One hand must be able to pinch, free and pull out a quadcopter's 0.55 kg battery, which is held by a latch on each side, 6,000 a year in all. Measured from the battery's middle and forward from the rear face of its end cap's ears, the latch is fixed to an ear that is 22 mm high and reaches 41.5 mm out, beside a cap body 35 mm wide to each side; it must hook in front of a fixed catch whose front face lies 25 mm ahead and whose outer side is 43.5 mm out. In a 10 g jolt each latch holds 27 N. The pack can be pushed about half a millimetre past its seat, gloves are likely, and frost is too.

The latch is a small rocker in one piece, moulded in PC-ABS. A foot is bonded to the ear, and a web 1.2 mm thick and 4.4 mm long joins it to a 2.2 mm arm. In front the arm ends in a barb, behind in a finger tab.

The barb reaches behind the catch by about 1.5 mm, some 27 mm from the web. Lifting it turns the web by 0.06 rad. The radii at the web's ends leave about 4 mm of it to bend, so this strains it by 0.06 × 1.2 / (2 × 4), or 0.9%: low enough for a snap used daily, with the corners rounded as said below. Pinching takes about 12 N on each tab. The barb's sloping nose opens the latch by itself when the pack goes in.

Both tabs have a ridge at the end, so the pinching fingers also pull. Holding 27 N bends the web to about 20 MPa. The latch is 20 mm high and symmetric about its middle plane, so the same piece, turned over, fits the other side.

Without a stop, a gloved hand that squeezes a frozen latch with 50 N, 8 mm behind the web, bends it to 50 × 8 / 4.8, or 83 MPa, and PC-ABS yields near 55. So each tab has a rib on its inner side, 2 mm thick, with its front face 4.5 mm behind the ears, reaching in to 33.6 mm from the battery's middle. That is 0.55 mm short of the cap's side, which tapers to 33.05 mm there, and stops the web at about 0.1 rad, or 1.5%, where PC-ABS takes over 2% before it yields. Left sharp, the web's three inner corners, at foot and arm, would start cracks under daily bending; they and the two at the rib's root have radii of 0.6 mm.

The model, in FreeCAD:

```python
"""Battery latch. The right one, seen from above. x runs out from the battery's middle and y forward, with the rear face of the cap's ears at y = -65; z = 0 is the latch's middle plane. It rocks on a thin web: the hand that pinches the two tabs lifts both barbs, and pulls the pack by the tabs' ridges."""

import math
import FreeCAD as App
import Part
from FreeCAD import Vector

PACK_Y = (-63.5, 78)
CATCH_Y, CATCH_X = -40, 43.8
Z = Vector(0, 0, 1)
CAP_FLOOR = 1.5
LATCH_H, LATCH_T, LATCH_WEB, LATCH_TAB, BARB = 20, 2.2, 1.2, 10.5, 2
STOP_X, STOP_BACK, STOP_T = 33.6, 4.5, 2  # the stop rib: its inner end, its front face behind the ears, its thickness
CORNER_R = 0.6

back, x, outer, hook = PACK_Y[0] - CAP_FLOOR, CATCH_X + 0.1, CATCH_X + 0.1 + LATCH_T, CATCH_Y
web, end = back - 2.4, back - LATCH_TAB
foot = [(x, web + LATCH_WEB), (39.5, web + LATCH_WEB), (39.5, back), (35.5, back), (35.5, web), (x, web)]
front, rear = back - STOP_BACK, back - STOP_BACK - STOP_T
stop = [(x, front), (STOP_X, front), (STOP_X, rear), (x, rear)]  # meets the cap's side before the web bends too far
corners = [foot[0], foot[1], foot[-1], stop[0], stop[-1]]  # the inner corners of web and rib
tab = [(x, end), (outer + 1.5, end), (outer + 1.5, end + 1.5), (outer, end + 2.5)]
barb = [(outer, hook + 7), (x + 1, hook + 7), (x - BARB, hook + 1.2), (x - BARB, hook), (x, hook)]

# the upper half: every side leans inwards by the draft, from the middle plane up
middle = [Vector(u, v, 0) for u, v in foot + stop + tab + barb]
inward = [Z.cross(q - p).normalize() for p, q in zip(middle, middle[1:] + middle[:1])]
inset = LATCH_H / 2 * math.tan(math.radians(0.55))
top = [p + Z * (LATCH_H / 2) + (m + n) * (inset / (1 + m.dot(n)))
       for p, m, n in zip(middle, inward[-1:] + inward[:-1], inward)]
loops = [middle, top] + [[middle[i - 1], middle[i], top[i], top[i - 1]] for i in range(len(middle))]
faces = [Part.Face(Part.makePolygon(loop + loop[:1])) for loop in loops]
half = Part.makeSolid(Part.Shell(faces))

half = half.makeFillet(CORNER_R, [e for e in half.Edges if any((e.CenterOfMass - Vector(u, v, LATCH_H / 4)).Length < 0.5 for u, v in corners)])
latch = half.fuse(half.mirror(Vector(0, 0, 0), Z)).removeSplitter()

result = latch
Part.show(result)
```
